Design the seat for a drone's drop-in battery, a hard case of 4 kg, 200 mm across (x), 66 deep (y) and 150 high. Landings reach 5 g, or 196 N downward.

Datum: centreline x = 0, rotor centre y = 0, y aft, z from the ground. The case is centred at y 104 with its underside at z 268, on a 3 mm foam pad of 176 x 48 mm, centred at y 111.

The seat hangs between two blocks whose inner faces are at x ±105, y 118 to 158, z 380 to 420. M3 screws come through them at y 124 and 152, z 387 and 413.

An M10 x 1 index plunger enters each end of the case at y 104, z 364. Two plastic guides, 12 x 16 x 40 mm, stand behind the case at y 146, z 290, each on two M3 screws 26 mm apart. Something must also stop the case moving forward; a tank stands at y 62. Rinse water has to run out. Yearly need: 400.

A bent cradle of one sheet does it: a floor, two sides that rise to the blocks, and two front lips as forward stops, 0.5 mm from the case.

The floor settles the thickness. Two 79 x 30 mm windows save mass. The pad covers them, so water runs off the floor's open front and rear edges. The windows leave a front and a rear strip, each 12 mm wide, with their middles at y 90 and 132. The case's middle is at y 104, so the front strip takes 28/42 of the 196 N, or 131 N. Spread evenly by the pad over the middle 176 of the 204 mm between the sides, that gives a moment of 131 × (204 / 4 − 176 / 8) = 3.80 N m. In 3 mm sheet that is 3,800 / 18 mm³ = 211 MPa, over the roughly 190 MPa yield of 5052-H32. In 2 mm it would be 475 MPa, with over three times the sag. But even the 3 mm strip would sag some 7 mm between the pad's ends, which 3 mm foam can't follow, so the hard case bears on the outer parts of the pad. Spread over the pad's outer quarters, whose middles are 36 mm from the sides, the load gives 65.5 × 36 = 2.36 N m, or 131 MPa in 3 mm sheet, which holds. The sides lower it further, since they stiffen the floor's ends.

The 3 mm also holds threads for the blocks' M3 screws and the plungers, so no nuts are needed. This alloy bends at an inner radius equal to its thickness.

The sides lean aft at the top to reach the blocks, and have an ear lower down for each guide. Bending scatters hole positions, so the threads are drilled and tapped afterwards in a jig. Then the part is anodised.

CAD program (build123d, mm):

```python
"""Battery cradle. The origin is the middle of the floor's underside, at x 0, y 111, z 262 from the drone's datum."""

from build123d import *

ARM_Z = 400
BEAM = 40
FRAME_TOP = ARM_Z + BEAM / 2
RAIL_ROW = 13
CRADLE_SCREWS = (124, 152)
LATCH_Z = 364
LATCH_THREAD = 10
BATTERY, BATTERY_Y = (200, 66, 150), 104
CRADLE_HALF, CRADLE_FLOOR, CRADLE_Y, CRADLE_W, CRADLE_T = 105, 262, 111, 54, 3
LIP_X, LIP_W, LIP_H, LIP_Y = 66, 24, 28, BATTERY_Y - BATTERY[1] / 2 - 0.5  # forward stops of the pack
GUIDE_Y = 146
GUIDE_Z = 290
GUIDE_PITCH = 26
METRIC = {2: (0.4, 2.4, 4, 2.8, 1.5, 3.8), 3: (0.5, 3.4, 5.5, 4, 2.5, 5.5), 4: (0.7, 4.5, 7, 5, 3, 7), 5: (0.8, 5.5, 8, 5, 4, 8.5)}
X = Vector(1, 0, 0)
CUT, KEEP = Mode.SUBTRACT, Mode.INTERSECT
SIDES = (1, -1)


def oblong(u0, u1, v0, v1, r=0):
    return [(u0, v0, r), (u1, v0, r), (u1, v1, r), (u0, v1, r)]


def outline(corners, plane=Plane.XY):
    """A sketch through corners (u, v) or (u, v, radius)."""
    with BuildSketch(plane) as sketch:
        Polygon(*[p[:2] for p in corners], align=None)
        for u, v, *r in corners:
            if any(r):
                fillet(sketch.vertices().sort_by_distance((u, v, 0))[0], r[0])
    return sketch.sketch


def prism(corners, start, end, plane=Plane.XY, mode=Mode.ADD):
    return extrude(outline(corners, plane.offset(start)), end - start, dir=plane.z_dir, mode=mode)


def turned(profile, plane=Plane.XY, mode=Mode.ADD):
    """A profile of (radius, height) revolved about the plane's normal."""
    return revolve(outline(profile, Plane(plane.origin, plane.x_dir, -plane.y_dir)), Axis(plane.origin, plane.z_dir), mode=mode)


def rod(d, start, end, mode=Mode.ADD):
    run = Vector(end) - Vector(start)
    with Locations(Plane(start, z_dir=run)):
        return Cylinder(d / 2, run.length, align=(Align.CENTER, Align.CENTER, Align.MIN), mode=mode)


def hole(at, along, d, depth):
    return {"at": tuple(at), "along": tuple(along), "d": d, "depth": depth}


def tapped(at, along, size, length, pitch=None):
    pitch = pitch or METRIC[size][0]
    return {**hole(at, along, size - pitch, length + 3 * pitch + 0.3 * size), "tap": size, "tap_depth": length, "pitch": pitch}


def drill(holes):
    """Cuts a table of holes; threads stand at their major diameter."""
    for h in holes:
        at, along, r = Vector(h["at"]), Vector(h["along"]), h.get("ream", h["d"]) / 2
        turned([(0, -1), (r, -1), (r, h["depth"] - 0.6 * r), (0, h["depth"])], Plane(at, z_dir=along), CUT)
        if "tap" in h:
            rod(h["tap"], at - along, at + along * h["tap_depth"], CUT)
        if "countersink" in h:
            turned([(0, 0), (h["countersink"] / 2, 0), (0, h["countersink"] / 2)], Plane(at, z_dir=along), CUT)


def folded_sheet(x0, x1, y0, y1, t, low=0, high=0):
    """A sheet lying on z = 0 with flanges turned up at x0 and x1 to the heights low and high."""
    outer = [(x0, low), (x0, 0, 2 * t)] if low else [(x0, 0)]
    outer += [(x1, 0, 2 * t), (x1, high), (x1 - t, high), (x1 - t, t, t)] if high else [(x1, 0), (x1, t)]
    outer += [(x0 + t, t, t), (x0 + t, low)] if low else [(x0, t)]
    prism(outer, -y1, -y0, Plane.XZ)


CRADLE_HOLES = [tapped((s * CRADLE_HALF, y - CRADLE_Y, ARM_Z + row * RAIL_ROW - CRADLE_FLOOR), -s * X, 3, CRADLE_T + 1) for s in SIDES for y in CRADLE_SCREWS for row in SIDES]
CRADLE_HOLES += [tapped((s * CRADLE_HALF, BATTERY_Y - CRADLE_Y, LATCH_Z - CRADLE_FLOOR), -s * X, LATCH_THREAD, CRADLE_T + 2, 1) for s in SIDES]

w, top, ear_y, ear_z = CRADLE_W / 2, FRAME_TOP - 1 - CRADLE_FLOOR, GUIDE_Y - CRADLE_Y, GUIDE_Z - CRADLE_FLOOR
side = [(-w, -1), (w, -1), (w, 9), (ear_y + 7, 9, 3), (ear_y + 7, ear_z + 19, 3), (w, ear_z + 19, 2), (w, 96, 8), (50, 114, 4), (50, top, 3), (2, top, 3), (-w, 108, 8)]
with BuildPart() as part:
    folded_sheet(-CRADLE_HALF, CRADLE_HALF, -60, 60, CRADLE_T, top + 1, top + 1)
    with BuildSketch(Plane.YZ):
        add(outline(side))
        for z0, z1 in ((15, 40), (48, 92)):
            add(outline(oblong(5 - w, 6, z0, z1, 4)), mode=CUT)
        with Locations(*[(ear_y, ear_z + s * GUIDE_PITCH / 2) for s in SIDES]):
            Circle(METRIC[3][1] / 2, mode=CUT)
    extrude(amount=CRADLE_HALF + 1, both=True, mode=KEEP)
    t, lip = CRADLE_T, LIP_Y - CRADLE_Y
    for s in SIDES:
        prism([(-w, 0), (lip - t, 0, 2 * t), (lip - t, LIP_H), (lip, LIP_H), (lip, t, t), (-w, t)], s * LIP_X - LIP_W / 2, s * LIP_X + LIP_W / 2, Plane.YZ)
        prism(oblong(s * 5, s * 84, 12 - w, w - 12, 8), 0, t, mode=CUT)
    drill(CRADLE_HOLES)

result = part.part
```
